Two of these hang under the floor on each side of a small indoor rover and carry a swinging leg; 2,000 a year, all alike. Datum: the leg's pivot axis, x forward, z up, mm.

The floor's underside is at z = 31. It is 3 thick, with a slot of 24.4 x 3.4 centred at x = 0 and holes for M3 x 10 screws from above at x = -47 and 30. The leg turns on a 5 mm bush, 3.4 long between its clamped faces, with up to 7 N of weight on each bracket.

The leg's upright lever carries a round 6 mm spacer at radius 25, which passes through the bracket. It must be stopped at 15 degrees either side of upright. On the outer one of each pair, two spring posts with M3 studs stand at (-38, 25) and (52, 23) and are pulled toward the lever with up to 22 and 18 N.

The bush leaves room for a plate of 3 mm with 0.4 mm end play, so this is laser-cut 3 mm acrylic. One shape serves all four places.

The pivot hole is 5.25 mm, which gives the bush 0.25 mm of play, in an eye of 9 mm radius. From there the plate widens to 114 mm along the floor, which puts both spring posts and both floor screws in one piece.

An arc slot 6.8 mm wide lets the spacer swing, and its ends are the stops. At its top only 2.6 mm of sheet remains below the floor. I put the 24 mm tab right above it, which makes the bridge 5.6 mm deep over the slot's whole length.

The floor screws pull on captive M3 nuts, set behind 3 mm of sheet. Between the rear nut's pocket and the post's hole 4.6 mm is left. The outline's lower corners have 4 mm radii.

The model, in FreeCAD:

```python
"""Leg bracket, drawn flat with the pivot axis at the origin: x is forward, y is the brief's z (up), and z is the sheet's thickness."""

import math
import FreeCAD as App
import Part
from FreeCAD import Vector

SHEET = 3  # extruded acrylic to ISO 7823-2, 2.85 to 3.15 thick
TAB_LEAD = 0.5
M3_HOLE = 3.2
NUT_POCKET_W, NUT_POCKET_H = 5.7, 2.6  # ISO 4032 M3
NUT_SEAT = 3  # sheet between the edge and a captive nut
CORNER_RELIEF = 0.4  # against cracks, beside the ledges that the nut bears on
FLOOR_TOP = 34
FLOOR_UNDER = FLOOR_TOP - SHEET
LEVER_Z = 25
ROCKER_TRAVEL = 15  # each way
STOP_PLAY = 0.8  # across the stops' slots
BRACKET_HALF = 57
FRONT_POST = (52, 23)  # its spring passes 1.9 under the head of another screw, below the floor
REAR_POST = (-38, LEVER_Z)  # clear of another such screw's head
BRACKET_SCREWS_X, BRACKET_TAB, BRACKET_EYE_R = (-47, 30), 24, 9
BRACKET_HEEL, BRACKET_CHIN = (-42, 9), (30, 16)
PIVOT_HOLE = 5.25
SPACER_D = 6


def polar(radius, angle, centre=Vector(0, 0, 0)):
    return centre + Vector(radius * math.cos(math.radians(angle)), radius * math.sin(math.radians(angle)), 0)


def polyline(*points):
    return Part.makePolygon([Vector(*p) for p in points]).Edges


def arc(start, middle, end):
    return Part.Arc(Vector(*start), Vector(*middle), Vector(*end)).toShape()


def plate(edges):
    """A closed profile, extruded through the sheet's thickness."""
    return Part.Face(Part.Wire(edges)).extrude(Vector(0, 0, SHEET))


def nut_slot(screw_length):
    """A cross-shaped slot for an M3 screw and its nut; it runs from the edge at y = 0 toward +y."""
    screw, nut = M3_HOLE / 2, NUT_POCKET_W / 2
    end = screw_length - SHEET + 0.6
    back = NUT_SEAT + NUT_POCKET_H
    relief_mid, relief_top = NUT_SEAT + CORNER_RELIEF, NUT_SEAT + 2 * CORNER_RELIEF
    return plate([
        *polyline((-nut, NUT_SEAT), (-screw, NUT_SEAT), (-screw, 0), (screw, 0), (screw, NUT_SEAT), (nut, NUT_SEAT)),
        arc((nut, NUT_SEAT), (nut + CORNER_RELIEF, relief_mid), (nut, relief_top)),
        *polyline((nut, relief_top), (nut, back), (screw, back), (screw, end),
                  (-screw, end), (-screw, back), (-nut, back), (-nut, relief_top)),
        arc((-nut, relief_top), (-nut - CORNER_RELIEF, relief_mid), (-nut, NUT_SEAT)),
    ])


def tab(length):
    """A tab with a lead-in; it stands out from the edge at y = 0 toward -y."""
    half = length / 2
    return plate(polyline((half, 0), (-half, 0), (-half, TAB_LEAD - SHEET), (TAB_LEAD - half, -SHEET),
                          (half - TAB_LEAD, -SHEET), (half, TAB_LEAD - SHEET), (half, 0)))


def arc_slot(radius, start, end, width, pin):
    """A slot about the origin in which a pin runs from one angle to the other, and no further."""
    play = math.degrees((width - pin) / 2 / radius)
    start, end = start + play, end - play
    middle = (start + end) / 2
    inner, outer = radius - width / 2, radius + width / 2
    return plate([
        arc(polar(outer, start), polar(outer, middle), polar(outer, end)),
        arc(polar(outer, end), polar(width / 2, end + 90, polar(radius, end)), polar(inner, end)),
        arc(polar(inner, end), polar(inner, middle), polar(inner, start)),
        arc(polar(inner, start), polar(width / 2, start - 90, polar(radius, start)), polar(outer, start)),
    ])


def at_floor(shape, x):
    """Turn a shape half round and set it on the bracket's upper edge."""
    place = App.Placement(Vector(x, FLOOR_UNDER, 0), App.Rotation(Vector(0, 0, 1), 180))
    return shape.transformed(place.toMatrix())


def hole(diameter, x, y):
    return Part.makeCylinder(diameter / 2, SHEET, Vector(x, y, 0))


eye = [polar(BRACKET_EYE_R, a) for a in (-110, -45)]
corners = BRACKET_CHIN, (BRACKET_HALF - 4, BRACKET_CHIN[1]), (BRACKET_HALF, BRACKET_CHIN[1] + 4), (-BRACKET_HALF, FLOOR_UNDER - 5), BRACKET_HEEL
bracket = plate([
    arc(eye[0], polar(BRACKET_EYE_R, (-110 - 45) / 2), eye[1]),
    *polyline(eye[1], *corners[:3], (BRACKET_HALF, FLOOR_UNDER), (-BRACKET_HALF, FLOOR_UNDER), *corners[3:], eye[0]),
])
corner_edges = [
    e for e in bracket.Edges
    if any(e.CenterOfMass.distanceToPoint(Vector(x, y, SHEET / 2)) < 0.01 for x, y in corners)
]
bracket = bracket.makeFillet(4, corner_edges)
bracket = bracket.fuse(at_floor(tab(BRACKET_TAB), 0)).removeSplitter()

for x in BRACKET_SCREWS_X:
    bracket = bracket.cut(at_floor(nut_slot(10), x))
bracket = bracket.cut(hole(PIVOT_HOLE, 0, 0))
for post in (REAR_POST, FRONT_POST):
    bracket = bracket.cut(hole(M3_HOLE, *post))
bracket = bracket.cut(arc_slot(LEVER_Z, 90 - ROCKER_TRAVEL, 90 + ROCKER_TRAVEL, SPACER_D + STOP_PLAY, SPACER_D))  # the rocker's stops

result = bracket
Part.show(result)
```
